This is the long member between shoulder and elbow of a robot arm that holds a tool against a wall.

- At each end it meets a turned aluminium end piece with a plug 98.9 mm in diameter and 70 mm long. The collars behind the plugs face each other 676 mm apart.
- The end pieces are bonded in, clocked by a jig.
- Bending: up to 1,200 N m at the joint's peak torque, 650 N m when the arm is stretched level. At 650 N m its ends may tilt by no more than 0.2 degrees to each other.
- Twist: about 60 N m in steady work, and up to 1,200 N m when this member stands upright and the joint at the arm's base swings it at peak torque.
- A fabric sleeve is wrapped round it and zipped up, so it may not stand out beyond the smaller collar, 126 mm.
- Its weight loads the shoulder, so every kilogram counts.
- 100 a year.

Stiffness decides here, not strength. A round tube resists bending equally in every arm pose, and drawn 6061 tube needs only sawing and boring.

I choose 110 mm outside with a 6 mm wall, 676 mm long between the collars. Even if 650 N m acted over the whole length, the ends would tilt by 650,000 × 676 / (69,000 × 2.66 million) = 0.0024 rad, or 0.14 degrees. The tube stays 8 mm inside the collar's edge, out of the sleeve's way.

Both ends are bored to 99 mm for 72 mm, which leaves 0.06 mm of glue round the plug and 2 mm beyond its end. Boring also makes the seats rounder than drawn tube is. The wall there is 5.5 mm, and 1,200 N m gives 27 MPa.

Twist puts at most 1,200 N m / 49.5 mm over π × 99 × 70 mm² on the glue, 1.1 MPa, and 13 MPa of shear on the bored wall. Bending loads the glue more: 1,200,000 / (π × 49.5² × 70) = 2.2 MPa, averaged along the plug. Epoxy on clean, roughened aluminium shears at 15 MPa or more. A 0.5 mm chamfer leads the plugs in.

The part in OpenSCAD (millimetres):

```openscad
// Upper arm tube.

$fn = 180;

LEAD_IN = 0.5;
UPPER_ARM = 930;
LARGE_NECK = 130;
MEDIUM_NECK = 108;
TUBE_END_COLLAR = 8;

// bored, and bonded onto the plugs of its turned ends
d = 110;
wall = 6;
seat = 99;
plug = 70;
l = UPPER_ARM - LARGE_NECK - MEDIUM_NECK - 2 * TUBE_END_COLLAR;

room = d - 2 * wall;
land = plug + 2;

module tube() {
    rotate_extrude()
        polygon([
            [seat / 2, LEAD_IN],
            [seat / 2 + LEAD_IN, 0],
            [d / 2, 0],
            [d / 2, l],
            [seat / 2 + LEAD_IN, l],
            [seat / 2, l - LEAD_IN],
            [seat / 2, l - land],
            [room / 2, l - land],
            [room / 2, land],
            [seat / 2, land]
        ]);
}

tube();
```
